The wire feeder on our welding arm needs a cover against spatter and knocks from above and from one side. The other long side must stay open, since the operator threads wire and sets the rolls there.

The feeder stands on an insulating plate, 252 mm long, 193 wide and 15 thick. Zero is the lower rear corner on the side to be covered. That edge has three M5 threads at 20, 112 and 229 mm along, 7.5 up. The feeder is at welding voltage, so the cover may touch neither it nor the earthed arm.

The tallest piece is a tension knob, 205 mm up, which is turned by hand. The feed motor's end, 30 mm thick, comes through the covered side at 135 along and 79 up, inside a bush with an M40 thread. A cable clip needs an M6 screw at 222 along and 60 up. Wire enters at the rear, and the torch cable leaves in front from 248 mm on. 300 a year.

One wall and one roof are all that is asked, so the hood is a single sheet with a single bend. It is 3 mm S235: spatter would burn into plastic, and the thickness keeps a free-standing roof stiff without ribs. It is laser-cut, folded on the brake and painted.

It is 254 mm long, 6 mm past the plate at the rear and ending at 248 mm in front, where the torch cable begins. The roof spans the plate's whole width at 250 mm. Below it, 42 mm stays free above the tension knob for a hand.

The wall screws only into the plate's edge, with three M5 screws. The laminate thus insulates the hood from the arm as well as from the feeder.

A 42 mm hole takes the M40 bush round the motor's end, and a 6.6 mm hole takes the clip's screw. The free corners are rounded to 4 mm, because people reach in past them.

The part in build123d (millimetres):

```python
"""Feeder hood. x runs forward, y from the covered side to the open one, z up; the brief's zero is at (-82, -103, 230)."""

from collections import namedtuple
from build123d import *

FEEDER_PAD_Z = 230
PLATE_Y0 = -103
PLATE_Y1 = 90
PLATE_T = 15
HOOD_X0, HOOD_X1, HOOD_Z0, HOOD_TOP, HOOD_HOLE = -88, 166, 230, 480, 42
HOOD_T, HOOD_BEND_R, HOOD_CORNER = 3, 3, 4
HOOD_SCREW_XS = (-62, 30, 147)
FEED_MOTOR_AT = (53, 309)
PITCH = {3: 0.5, 4: 0.7, 5: 0.8, 6: 1, 8: 1.25, 10: 1.5, 12: 1.75, 16: 1.5, 20: 1.5, 32: 1.5, 40: 1.5}  # from 16: gland threads
CLEAR = {3: 3.4, 4: 4.5, 5: 5.5, 6: 6.6, 8: 9, 10: 11, 12: 13.5}


def at_x(x):
    """Sketch plane across the hood's length at x, with coordinates y, z."""
    return Plane.YZ.offset(x)


def slab(plane, u, v, width, height, corner, turn=0):
    """A rectangle with round corners about u, v on a plane."""
    with BuildSketch(plane) as s:
        with Locations((u, v)):
            RectangleRounded(width, height, corner, rotation=turn)
    return s.sketch


def outline(plane, points, corner=0):
    with BuildSketch(plane) as s:
        with BuildLine():
            Polyline(*points, close=True)
        make_face()
        if corner:
            fillet(s.vertices(), corner)
    return s.sketch


def half_section(points):
    """Radius, height points, to revolve about z."""
    return outline(Plane.XZ, points)


FRONT = (1, 0, 0)
NEAR = (0, -1, 0)
STANDING = (Align.CENTER, Align.CENTER, Align.MIN)
Holes = namedtuple("Holes", "way points d depth kind lead", defaults=("drill", 0))
Flat = namedtuple("Flat", "way point along length width above corner", defaults=(0,))
Slot = namedtuple("Slot", "way start end width depth")


def seat(point, way, along=None):
    """The frame at a point whose z is the given way."""
    return Location(Plane(origin=point, x_dir=along, z_dir=way))


def oblong(plane, u, v, length, width):
    with BuildSketch(plane) as s:
        with Locations((u, v)):
            SlotOverall(length, width)
    return s.sketch


def cut(*features):
    """Takes machined features out of the part being built."""
    for f in features:
        if isinstance(f, Flat):
            with Locations(seat(f.point, f.way, f.along)):
                if not f.corner:
                    Box(f.length, f.width, f.above, align=STANDING, mode=Mode.SUBTRACT)
            if f.corner:
                extrude(slab(Plane(seat(f.point, f.way, f.along)), 0, 0, f.length, f.width, f.corner), f.above, dir=f.way, mode=Mode.SUBTRACT)
            continue
        if isinstance(f, Slot):
            run = Vector(f.end) - Vector(f.start)
            extrude(oblong(Plane(seat(f.start, f.way, run)), run.length / 2, 0, run.length + f.width, f.width), -f.depth, dir=f.way, mode=Mode.SUBTRACT)
            continue
        r = f.d / 2
        points = [(0, 0), (r + f.lead, 0), (r, -f.lead), (r, -f.depth)] if f.lead else [(0, 0), (r, 0), (r, -f.depth)]
        if f.kind == "tap":  # drilled three pitches past the thread
            core, floor = (f.d - PITCH[f.d]) / 2, -f.depth - 3 * PITCH[f.d]
            points += [(core, -f.depth), (core, floor), (0, floor - 0.36 * core)]
        elif f.kind == "ream blind":  # drilled 2 past the reamer
            points += [(r - 0.1, -f.depth), (r - 0.1, -f.depth - 2), (0, -f.depth - 2 - 0.36 * r)]
        else:
            points.append((0, -f.depth))
        tool = Solid.revolve(half_section(points).face(), 360, Axis.Z)
        add([tool.moved(seat(p, f.way)) for p in f.points], mode=Mode.SUBTRACT)


HOOD_SCREWS = [(x, FEEDER_PAD_Z + PLATE_T / 2) for x in HOOD_SCREW_XS]
HOOD_STUD = (140, 290)

with BuildPart() as hood:
    with BuildSketch(at_x(HOOD_X0)):
        with BuildLine():
            FilletPolyline((PLATE_Y0, HOOD_Z0), (PLATE_Y0, HOOD_TOP - HOOD_T), (PLATE_Y1, HOOD_TOP - HOOD_T), radius=HOOD_BEND_R)
            FilletPolyline((PLATE_Y0 - HOOD_T, HOOD_Z0), (PLATE_Y0 - HOOD_T, HOOD_TOP), (PLATE_Y1, HOOD_TOP), radius=HOOD_BEND_R + HOOD_T)
            Line((PLATE_Y0, HOOD_Z0), (PLATE_Y0 - HOOD_T, HOOD_Z0))
            Line((PLATE_Y1, HOOD_TOP - HOOD_T), (PLATE_Y1, HOOD_TOP))
        make_face()
    extrude(amount=HOOD_X1 - HOOD_X0, dir=FRONT)
    fillet(hood.edges().filter_by(Axis.Y).group_by(Axis.Z)[0] + hood.edges().filter_by(Axis.Z).group_by(Axis.Y)[-1], HOOD_CORNER)
    for spots, d in ((HOOD_SCREWS, CLEAR[5]), ([FEED_MOTOR_AT], HOOD_HOLE), ([HOOD_STUD], CLEAR[6])):
        cut(Holes(NEAR, [(x, PLATE_Y0 - HOOD_T, z) for x, z in spots], d, HOOD_T))

result = hood.part
```
